- Rounded upper corner of a driverless vehicle's body, above a laser scanner. Two per vehicle, 300 a year.
- Datum: vehicle's middle and the floor; x across, y lengthwise.
- Continues folded covers that end at y = 674 on the long side and x = 346 on the short side. Their faces are at x = 455 and y = 765, from z = 183 to 270, then a 23 mm bevel at 45° to a deck at 293. Corner radius 33.
- The covers' 2 mm lower flanges run in underneath, at z = 183 to 185, up to 4.5 inside the outline.
- A steel rim at z = 289 takes an M3 countersunk screw at (378, 690).
- Keep free: 45 round (385, 695), up to z = 260, for the scanner and the cables that leave its top.
- Knocks from hands and carts; mopped floors.
- Colour must match the covers; little tooling money.

Folding can't make a round corner that runs into a bevel. At 300 of one shape a year, a simple mould pays better than printing, so I choose ABS, painted to match the covers.

The shell is 3 mm thick at its lower edge and open below and toward both covers, which leaves the scanner free and lets the mould open straight up and down. Outside walls lean 0.6° and inside walls 1.1°, so the part releases.

A 2 mm rib lies inside each upright edge. Its 3° lean gives the two mould halves a face to shut on without scraping.

The covers' flanges reach inside the lower edge and locate it with 1.5 mm to spare. A low boss, 8 mm across, stands on the rim under the single countersunk screw, so tightening it doesn't bend the roof.

The part in CadQuery (millimetres):

```python
"""Scanner corner."""

import math
import cadquery as cq

LENGTH, WIDTH, DECK = 1530, 910, 293
SIDE, END = WIDTH / 2, LENGTH / 2
BEVEL, CORNER_R = 23, 33
BAND = 183  # underside of the upper band
SEAM_X = 347
SEAM_Y = 675
SEAM = 1.5
SHEET, SHEET_R = 2, 2  # covers and their inner bend radius
SHELL = 3
DRAFT, CORE_DRAFT = 0.6, 1.1  # degrees outside and inside the corners' walls
EDGE_RIB, SHUT_OFF = 2, 3  # a rib inside each upright edge of a corner, and the degrees that its edge leans, where the mould shuts
CORNER_SCREW = (378, 690)
SINK = 6.8  # countersinks for M3, ISO 10642
FRAME_TOP = 285
RIM_T = 4
RIM_TOP = FRAME_TOP + RIM_T
CLEAR = {3: 3.4, 4: 4.5, 5: 5.5, 6: 6.6, 8: 9, 10: 11}


def slope(degrees):
    return math.tan(math.radians(degrees))


def corner_body(inset, draft):
    """A section, given from the corner's axis outward, led along the side, round the corner and along the end."""
    x, y, leg = SIDE - CORNER_R, END - CORNER_R, 100
    section = upper_section(inset, draft)
    across_side = cq.Workplane("XZ", origin=(x, y, 0)).placeSketch(section)
    across_end = cq.Workplane("YZ", origin=(x, y, 0)).placeSketch(section)
    core = cq.Workplane("XY", origin=(x - leg, y - leg, BAND)).box(
        leg, leg, DECK - inset - BAND, centered=False
    )
    return (
        across_side.revolve(90, (0, 0, 0), (0, 1, 0))
        .union(across_side.extrude(leg, combine=False))
        .union(across_end.extrude(-leg, combine=False))
        .union(core)
    )


def corner_field(seam_x, trim):
    """What lies between a corner's two seams, less a margin along each."""
    x, y = seam_x + SEAM / 4 + trim, SEAM_Y + SEAM / 4 + trim
    return (
        cq.Workplane("XY", origin=(0, 0, BAND))
        .polyline([(x, y), (SIDE + 5, y), (SIDE + 5, END + 5), (x, END + 5)])
        .close()
        .extrude(DECK - BAND + 1, taper=DRAFT)
    )


def upper_section(inset, draft):
    r, top, edge = CORNER_R - inset, DECK - inset, SHEET + SHEET_R - inset
    flat = CORNER_R - BEVEL - inset * slope(22.5)
    high = (top - BAND - r + flat) / (1 - slope(draft))  # the wall meets the bevel here
    return (
        cq.Sketch()
        .polygon([(0, BAND), (r, BAND), (r - high * slope(draft), BAND + high), (flat, top), (0, top), (0, BAND)])
        .vertices("not (<X or <Y)")
        .fillet(edge)
        .reset()
    )


def upper_corner_body():
    """An upper corner as one solid."""
    return corner_body(0, DRAFT).intersect(corner_field(SEAM_X, 0))


def upper_corner_mouth():
    """The opening between its two edge ribs."""
    return corner_body(SHELL, SHUT_OFF)


def make_scanner_corner():
    room = corner_body(SHELL, CORE_DRAFT).intersect(corner_field(SEAM_X, EDGE_RIB))
    boss = (
        cq.Workplane("XY", origin=(*CORNER_SCREW, RIM_TOP))
        .circle(4)
        .extrude(DECK - RIM_TOP - 1)  # stands on the rim
    )
    return (
        upper_corner_body()
        .cut(upper_corner_mouth())
        .cut(room)
        .union(boss)
        .faces(">Z")
        .workplane(origin=(*CORNER_SCREW, DECK))
        .cskHole(CLEAR[3], SINK, 90, depth=DECK - RIM_TOP)
    )


result = make_scanner_corner()
```
